Needed: the underside covering for the outer end of a right wing, ahead of the ailerons. It must let two aileron servos out.

Measure y from the panel's root, x forward from the hinge line. The covering spans y 1,239 to 2,577 and runs from the nose back to x 8, where an aileron's 17 mm nose radius turns behind it. It joins an upper covering at the nose, another lower one at y 1,239, and a winglet at y 2,577.

Outside depth at each end of the panel: t(1 - 0.18(1 - u⁴)) + (18.7 - t₈)u⁶, with t the four-digit half thickness, t₈ its value at x 8, and u² from 0 at the nose to 1 at x 8. Root: nose at x 770, 130 thick, 900 chord. Tip: 430, 74, 560. Straight lines join equal u.

Flush hatches, 153 (x 65 to 218) by 178 mm, lie from 132 inboard to 46 outboard of y 1,420 and 2,150. Ribs stand at y 1,239, 1,339, 1,908, 2,069 and 2,576. Folded strips are bonded inside too: one along each aileron at x 20 to 36, which holds the rear edge, and one at x 354 to 370 from y 1,500 to 1,800. Air load 2.8 kPa; 40 a year.

Two large openings in a tapering shell call for a piece that is formed whole and cut afterwards. I vacuum-form 1.5 mm polycarbonate, trim its edges, and rout the openings; then it is painted.

Straight lines join the two end sections, so the skin lies on every rib without a hollow between them. It stops at x 8 with its inner face 17.2 mm from the chord plane, which leaves the aileron's nose free to turn.

Each opening is 156 x 181 mm, 1.5 mm larger than its hatch on every side. That takes up paint and trimming errors, and the hatch drops out without rubbing. The corners have a 3.5 mm radius: a router can cut it, it starts no crack, and a square hatch corner still clears it by about 0.7 mm.

The inboard edge stops 0.09 mm short of y 1,239, so that both lower coverings share the rib there.

CAD program (CadQuery, mm):

```python
"""Right tip lower skin. y points left here, so the brief's distances from the root are negative; z points up from the chord plane."""

import cadquery as cq


class Panel:
    def __init__(self, length, root, tip, camber):  # root, tip: (leading edge, thickness)
        self.length = length
        self.root = root
        self.tip = tip
        self.camber = camber


BOND = 0.09  # half of a glue line
SKIN = 1.5  # the covering's wall
CENTRE = Panel(1620, (770, 130), (770, 130), 0.18)
OUTER = Panel(2577, CENTRE.tip, (430, 74), CENTRE.camber)
COVE, COVE_HALF = 8, 18.7  # where the skin ends over a control surface's nose
SKIN_SPLIT = 1239  # the ailerons begin here
FLAP_CHORD = 130
AILERON_HORNS = (1420, 2150)
HATCH_X = (65, 218)
HATCH_Y = (-132, 46)
HATCH_GAP = 1.5
HATCH_CORNER = 3.5


def foil_half(lead, thick, camber, inset):
    """One side of a four-digit aerofoil (x, height), from the leading edge to the cove."""
    chord = lead + FLAP_CHORD
    last = (lead - COVE) / chord

    def naca(s):
        return 5 * thick * (0.2969 * s ** 0.5 - 0.126 * s - 0.3516 * s ** 2 + 0.2843 * s ** 3 - 0.1015 * s ** 4)

    def point(u):
        return cq.Vector(
            lead - last * u * u * chord,
            naca(last * u * u) * (1 + camber * (1 - u ** 4)) + (COVE_HALF - naca(last)) * u ** 6,
        )

    points = [cq.Vector(lead - inset, 0)]
    for u in (k / 14 for k in range(1, 14)):
        way = (point(u + 1e-4) - point(u - 1e-4)).normalized()
        points.append(point(u) + cq.Vector(-way.y, way.x) * inset)
    return points + [cq.Vector(COVE, COVE_HALF - inset)]


def foil(panel, y, side, inset=0):
    """The upper (side 1) or lower line of a panel at a station, inset from the outside."""
    root, tip = (foil_half(*end, side * panel.camber, inset) for end in (panel.root, panel.tip))
    points = [a + (b - a) * (y / panel.length) for a, b in zip(root, tip)]
    return [cq.Vector(p.x, side * (p.y if k else BOND)) for k, p in enumerate(points)]


def foil_tangents(points):
    nose = points[1] - points[0]
    return [cq.Vector(0.02 * nose.x, nose.y), points[-1] - points[-2]]


def skin_band(panel, y, hand, side):
    """The section of one skin."""
    outside, inside = (foil(panel, y, side, inset) for inset in (0, SKIN))
    start, end = foil_tangents(inside)
    steps = list(range(len(outside)))
    return (
        cq.Workplane("XZ", origin=(0, hand * y, 0))
        .spline(outside, tangents=foil_tangents(outside), parameters=steps, scale=False)
        .lineTo(inside[-1].x, inside[-1].y)
        .spline(inside[::-1], tangents=[end * -1, start * -1], parameters=steps, scale=False)
        .close()
        .val()
    )


def skin(panel, span, side, hand, hatches):
    """One formed skin between two stations. hatches: the stations of its servo arms."""
    piece = cq.Workplane(obj=cq.Solid.makeLoft([skin_band(panel, y, hand, side) for y in span], True))
    return piece.cut(hatch_openings(hatches, hand))


def hatch_openings(stations, hand):
    length, width = (b - a + 2 * HATCH_GAP for a, b in (HATCH_X, HATCH_Y))
    return (
        cq.Workplane("XY")
        .pushPoints([(sum(HATCH_X) / 2, hand * (y + sum(HATCH_Y) / 2)) for y in stations])
        .rect(length, width)
        .extrude(-100)
        .edges("|Z")
        .fillet(HATCH_CORNER)
    )


hand = -1
side = -1

result = skin(OUTER, (SKIN_SPLIT + BOND, OUTER.length - BOND), side, hand, AILERON_HORNS)
```
